- Closes the back of a robot's gripper and carries its motor. Datum: the gripper's middle, seen in x (across) and z (up).
- Body in front: 218 x 60 mm. Two 12 mm racks slide in open grooves across its back, at z ±15; this part is their fourth wall.
- Body threads: M4 at x ±55 and ±95, z ±25.5. Those at negative x also clamp the lift's arm, which lies behind and carries the whole gripper, 64 N with its load.
- Gearmotor behind: shaft at the datum, boss 12 mm across and 6 mm long, four M3 threads at x −0.75 and 14.75, z ±13.4. Reaction torque 1.4 N m at most.
- The motor's cover: M3 screws at x 35 and −21, z 0, from behind.
- Nothing may stand into the grooves.
- Indoors; 60 a year.

One face has sliding racks and the other a motor, so every fixing must end flush on the rack side.

A flat 3 mm plate of 5052-H32 manages that. The motor's screws come from the front and sit in 90 degree countersinks, 7.2 mm across. An M3 head is about 6.7 mm, so it lies some 0.2 mm below the surface and the racks pass over it. The cover's two screws get M3 threads in the plate itself, six turns deep.

The plate matches the body's 218 x 60 mm outline. Eight 4.5 mm holes let the M4 screws through, and the four that clamp the arm simply squeeze the plate between arm and body, so the 64 N doesn't bend it. A 12.3 mm hole centres the motor's boss.

It is laser-cut, then countersunk and tapped, and powder-coated on the back and edges only. The rack side and the two M3 threads are masked: the racks would scrape the coat off into their grooves, and it would clog the threads.

The part in build123d (millimetres):

```python
"""Gripper back."""

import math
from build123d import *

CLEAR = {2: 2.4, 3: 3.4, 4: 4.5, 5: 5.5, 6: 6.6}
ARM_T = 8
GEARBOX_OFF, GEARBOX_RING, GEARBOX_BOSS = 7, 31, 12  # the 37 mm gearmotors
GRIPPER_W = 218
GRIPPER_H = 60
BACK_T = 3
BODY_SCREW_X = (55, 95)
BODY_SCREW_Z = 25.5
CAP_SCREWS = 28
CAP_FLANGE = 3
COUNTERSINK = 7.2
LEFT, RIGHT, FRONT, BACK, UP, DOWN = (Vector(*v) for v in ((1, 0, 0), (-1, 0, 0), (0, -1, 0), (0, 1, 0), (0, 0, 1), (0, 0, -1)))
CUT = Mode.SUBTRACT
BASED = (Align.CENTER, Align.CENTER, Align.MIN)


def outline(*corners):
    """A polygon; a third number rounds that corner."""
    with BuildSketch() as flat:
        turn = sum(a[0] * b[1] - a[1] * b[0] for a, b in zip(corners, corners[1:] + corners[:1]))
        Polygon(*[c[:2] for c in (corners if turn > 0 else corners[::-1])], align=None)
        for x, y, radius in (c for c in corners if len(c) == 3):
            fillet(flat.vertices().sort_by_distance((x, y, 0))[0], radius)
    return flat.sketch


def oblong(u0, u1, v0, v1, radius=0):
    return outline(*[(u, v, radius) if radius else (u, v) for u, v in ((u0, v0), (u1, v0), (u1, v1), (u0, v1))])


def slab(sketch, axis, start, end, mode=Mode.ADD):
    """Extrudes a sketch between two places on an axis; the sketch's axes are the other two, in order."""
    plane, way = {"x": (Plane.YZ.offset(start), LEFT), "y": (Plane.XZ.offset(-start), BACK), "z": (Plane.XY.offset(start), UP)}[axis]
    extrude(plane * sketch, abs(end - start), way if end > start else -way, mode=mode)


def rods(seats, d, start, end, mode=Mode.ADD):
    """A cylinder on the axis of each seat."""
    with Locations(*[at * Pos(0, 0, min(start, end)) for at in seats]):
        Cylinder(d / 2, abs(end - start), align=BASED, mode=mode)


def holes(seats, d, depth=8):
    rods(seats, d, 0.5, -depth, CUT)


def seat(x, y, z, out=UP):
    """Where a screw's head or a fitting sits, with its z pointing out of the work."""
    level = UP.cross(out) if abs(out.Z) < 0.99 else LEFT
    return Location(Plane((x, y, z), level, out))


def circle_of(count, d, start=0):
    return [(d / 2 * math.cos(a), d / 2 * math.sin(a)) for a in (math.radians(start + k * 360 / count) for k in range(count))]


def on(frames, seats):
    return [frame * at for frame in frames for at in seats]


GRIP_MOTOR = Location(Plane((0, BACK_T, 0), DOWN, FRONT)) * Rot(0, 0, 180)
GEARBOX_HOLES = [(x, y - GEARBOX_OFF) for x, y in circle_of(6, GEARBOX_RING, 30) if abs(x) > 1]
BODY_SCREWS = {s: [seat(s * x, BACK_T + ARM_T * (s < 0), z, BACK) for x in BODY_SCREW_X for z in (-BODY_SCREW_Z, BODY_SCREW_Z)] for s in (1, -1)}
GRIP_MOTOR_SCREWS = on([GRIP_MOTOR], [seat(x, y, BACK_T) for x, y in GEARBOX_HOLES])
CAP_AT = GRIP_MOTOR * Pos(0, -GEARBOX_OFF, 0) * Rot(180, 0, 0)
CAP_HOLES = [seat(0, s * CAP_SCREWS, CAP_FLANGE) for s in (1, -1)]

with BuildPart() as plate:
    slab(oblong(-GRIPPER_W / 2, GRIPPER_W / 2, -GRIPPER_H / 2, GRIPPER_H / 2, 2), "y", 0, BACK_T)
    holes(BODY_SCREWS[1] + BODY_SCREWS[-1], CLEAR[4], BACK_T + ARM_T)
    rods([GRIP_MOTOR], GEARBOX_BOSS + 0.3, 0, BACK_T, CUT)
    holes(on([CAP_AT], CAP_HOLES), 3)
    with Locations(*GRIP_MOTOR_SCREWS):
        CounterSinkHole(CLEAR[3] / 2, COUNTERSINK / 2, BACK_T, 90)

result = plate.part
```
